The rear of a welding robot's forearm has an opening on top, through which a fitter reaches the motor leads and the end of the torch cable's guide tube. Design its lid. Positions are x, y in mm from the lid's centre, x forward.
- Opening: x −53 to 49, y ±56.
- Flat rim round it: x ±62, y ±68, with 16 mm corners at the back.
- M4 threads at x −38, −3 and 32, y ±62.
- Across the front, a separate strip 12 wide lies on top at x 55; its M4 screws at y ±19 and ±62 pass through the lid.
- Sparks and spatter fall on it. Nobody stands on it.
- It swings with the arm, so weight counts.
- Annual quantity 1,500.

Since this lid rides far out on the arm, I use aluminium. In 2 mm 5052-H32 it weighs about 90 g; the same sheet in steel would weigh 260 g. The laser cuts the outline and all ten holes, and paint protects the surface.

It measures 122 × 136 mm, so it covers the rim to within 1 mm and nothing overhangs to catch a sleeve. The overlap on the rim is 8 mm at the back and 12 mm elsewhere. The back corners have a 14 mm radius to follow the casting; the front ones have 2 mm.

Six holes hold the sides. The four at the front line up with the strip, whose screws clamp strip and lid together along that edge. The back edge has no screws of its own. The nearest pair is 23 mm away, close enough for a flat sheet that only keeps out spatter.

The model, in CadQuery:

```python
"""Top cover."""

import cadquery as cq

CLEARANCE = {4: 4.5}
TOP_COVER = (122, 136, 2)
TOP_COVER_BOLTS = [(u, v) for u in (-38, -3, 32) for v in (-62, 62)]
STRIP_U = 55
STRIP_BOLTS = [(STRIP_U, v) for v in (-62, -19, 19, 62)]

length, width, thick = TOP_COVER

result = (
    cq.Workplane("XY")
    .box(length, width, thick, centered=(True, True, False))
    .edges("|Z and <X")
    .fillet(14)
    .edges("|Z and >X")
    .fillet(2)
    .faces(">Z")
    .workplane(origin=(0, 0, thick))
    .pushPoints(TOP_COVER_BOLTS + STRIP_BOLTS)
    .hole(CLEARANCE[4])
)
```
